This part runs up inside a robot finger and bends the fingertip as the finger closes. It turns through 90° on a fixed 3 mm pin, our datum, in a fork with a 9.0 mm gap.

- Drive link, 4.5 mm wide, on a 3 mm pin held in your part: 4.9 mm in front, 12.0 mm up. Its end reaches up to 6 mm past the pin.
- Fingertip, with lugs 9.8 mm apart and a 2 mm pin fast in them: 5.4 mm behind, 41.45 mm up.
- Return spring, up to 7 N, hooked on a 1.5 mm pin that points backward: 38.7 mm up.
- From 24.5 to 38 mm up, your part runs behind the finger's web, in a channel 15 mm wide.

With 25 N on the pad, the link pulls 361 N, the tip's pin carries 204 N and the pivot 548 N. Pushing a straight finger open can raise all three 2.4 times. We build 1,600 a year.

The channel would take the full width, but the load doesn't ask for it. Behind the web I let a light bar 4.0 mm wide run, 4.1 mm deep at its foot and 2.8 mm near the top. At the foot, bending gives 904 N mm / 11.2 mm³ = 81 MPa, and direct load adds 12 MPa. Pushed open, that becomes about 220 MPa, so I choose 7075 over 6061, milled from both sides and the front.

Elsewhere the lever is 8.8 mm wide, which leaves 0.1 mm on each side in the fork. A 4.7 mm slot takes the link and leaves two cheeks of 2.05 mm; a recess continues it upward in front.

The pivot has 4.0 mm holes for one long bush through both cheeks: 548 / (3 × 8.8) = 21 MPa. The link's pin is held in 3.0 mm holes. At the tip's end, a 3.0 mm hole takes a short bush from each flank. A 1.5 mm cross hole holds the spring's pin.

The model, in CadQuery:

```python
"""Lever. The origin is the finger's knuckle axis, 5.0 mm behind the pivot and 3.2 mm above it; x runs across, y to the back, z up."""

import math
import cadquery as cq

LOAD_PIN_D = 3.0
PIVOT_BUSH_D = 3.0
LOAD_BUSH_D = 4.0
SIDE_PLAY = 0.1
LINK_W = 4.5
LEVER_PIVOT = (-5.0, -3.2)
LEVER_DRIVE = (-9.9, 8.8)
LEVER_W, LEVER_BAR_W, LEVER_BRIDGE, LEVER_RECESS, LEVER_EYE_R = 8.8, 4.0, 15.5, -4.0, 3.0
LEVER_BAR = (21.0, 35.0)  # where the lever runs under the web
HOOK_PINS = {"Hook pin": (1.5, 6.0), "Spring post": (2.5, 18.0)}
HOOK_ON_LEVER = (3.5, 35.5)
LEAN = 6.0
INNER_L = 41.7
TIP_LINK_PIN = (4.4, -3.7)


def turned(point, angle, about=(0, 0)):
    c, s = math.cos(math.radians(angle)), math.sin(math.radians(angle))
    return about[0] + point[0] * c - point[1] * s, about[1] + point[0] * s + point[1] * c


def belt(workplane, *wheels):
    """Draws a belt laid anticlockwise round circles (x, y, r); it bends the other way round a negative r."""
    normals = []
    for (x0, y0, r0), (x1, y1, r1) in zip(wheels, wheels[1:] + wheels[:1]):
        normals.append(math.atan2(y1 - y0, x1 - x0) - math.acos((r0 - r1) / math.hypot(x1 - x0, y1 - y0)))
    on = lambda wheel, a: (wheel[0] + wheel[2] * math.cos(a), wheel[1] + wheel[2] * math.sin(a))
    for k, wheel in enumerate(wheels):
        before, after = normals[k - 1], normals[k]
        sweep = (after - before) % math.tau if wheel[2] > 0 else -((before - after) % math.tau)
        start = on(wheel, before)
        workplane = workplane.lineTo(*start) if k else workplane.moveTo(*start)
        workplane = workplane.threePointArc(on(wheel, before + sweep / 2), on(wheel, after))
    return workplane.close()


OUTER_JOINT = turned((0, INNER_L), LEAN)
LEVER_END = turned(TIP_LINK_PIN, LEAN, OUTER_JOINT)

gap = LINK_W / 2 + SIDE_PLAY
lever = belt(
    cq.Workplane("YZ", origin=(-LEVER_W / 2, 0, 0)),
    (*LEVER_PIVOT, LEVER_EYE_R),
    (1.5, 3.0, -3.8),
    (0.5, 22, 1.6),
    (3.4, 33.5, -2),
    (*LEVER_END, 2.3),
    (-3.4, 33.4, -2),
    (-4.2, 21, -2),
    (-4.5, 16.6, 2),
    (*LEVER_DRIVE, 3.1),
    (-11.0, 1.6, -3),
).extrude(LEVER_W)

for way in (-1, 1):
    lever = lever.cut(
        cq.Workplane("XY")
        .box(LEVER_W - LEVER_BAR_W / 2, 20, LEVER_BAR[1] - LEVER_BAR[0], centered=(True, True, False))
        .translate((way * (LEVER_W + LEVER_BAR_W / 2) / 2, 0, LEVER_BAR[0]))
    )

lever = lever.cut(
    cq.Workplane("XY")
    .box(2 * gap, 20, LEVER_BRIDGE + 10, centered=(True, False, False))
    .edges("|Y")
    .fillet(1.6)
    .translate((0, -15, -10))
)
lever = lever.cut(
    cq.Workplane("XY")
    .box(2 * gap, LEVER_RECESS + 15, 25, centered=(True, False, False))
    .translate((0, -15, 0))
)

for at, d in ((LEVER_DRIVE, LOAD_PIN_D), (LEVER_PIVOT, LOAD_BUSH_D), (LEVER_END, PIVOT_BUSH_D)):
    lever = lever.cut(cq.Workplane("YZ", origin=(-20, 0, 0)).moveTo(*at).circle(d / 2).extrude(40))

lever = lever.cut(
    cq.Workplane("XZ", origin=(0, -5, HOOK_ON_LEVER[1])).circle(HOOK_PINS["Hook pin"][0] / 2).extrude(-10)
)

result = lever
```
